A hot riser, 114.3 mm in diameter, comes up through a 234 mm hole in the top of our gas abatement cabinet. I need a cover for the front half of the gap between them.

Take the riser's axis as the datum, with y to the rear. The cabinet's top has M4 threads at (±110, −63.5) and (0, −127). A separate cover closes the rear half and meets yours along y = 0. Yours goes on last, with the riser's 228.6 mm flange already fixed 146 mm above, so it has to come in from the front.

The riser's wall may reach 430 °C by estimate, and it must be free to grow. The cabinet is under slight suction, so a little air may leak in, but a 12 mm test finger must not. The cover is in plain view. One for each unit makes 100 a year.

A full ring can't pass the flange, so this is half a ring that slides in below it. It is laser-cut from 1.5 mm 304 and brushed on faces and edges. Left bare, it has no paint to burn beside a wall that may reach 430 °C.

The inner diameter is 118 mm, which leaves 1.85 mm round the cold riser. Heating by 410 K widens the riser by 114.3 × 17.5 × 10⁻⁶ × 410 = 0.82 mm, or 0.4 mm a side, so it stays free, and the gap is far too small for a finger. Suction draws air inward there, so I add no seal.

The outer diameter is 272 mm. It laps the panel by 19 mm along the hole's front half, enough for three 4.5 mm screw holes on a 254 mm circle with metal on both sides. The straight edge stops 0.25 mm short of the centre line, so that the two covers don't jam against each other.

The part in build123d (millimetres):

```python
"""Collar half, drawn on the +y side of the riser's axis; it is turned 180 degrees about z to fit in front."""

from build123d import *

CLEAR = {4: 4.5, 5: 5.5, 6: 6.6, 8: 9}
SHEET = 1.5
COLLAR_D = 272
COLLAR_CIRCLE = 254
COLLAR_GAP = 0.5
PIPE_HOLE = 118
X = Vector(1, 0, 0)
CUT = Mode.SUBTRACT


def heading(angle):
    return X.rotate(Axis.Z, angle)


def circle_of(d, count, start):
    return [heading(start + 360 * k / count) * d / 2 for k in range(count)]


COLLAR_HOLES = circle_of(COLLAR_CIRCLE, 6, 30)[:3]


def holes(places, d):
    """Round holes in the open sketch."""
    with Locations(*places):
        Circle(d / 2, mode=CUT)


with BuildPart() as collar:
    with BuildSketch():
        Circle(COLLAR_D / 2)
        Circle(PIPE_HOLE / 2, mode=CUT)
        holes(COLLAR_HOLES, CLEAR[4])
        with Locations((0, COLLAR_GAP / 2)):
            Rectangle(2 * COLLAR_D, COLLAR_D, align=(Align.CENTER, Align.MAX), mode=CUT)
    extrude(amount=SHEET)

result = collar.part
```
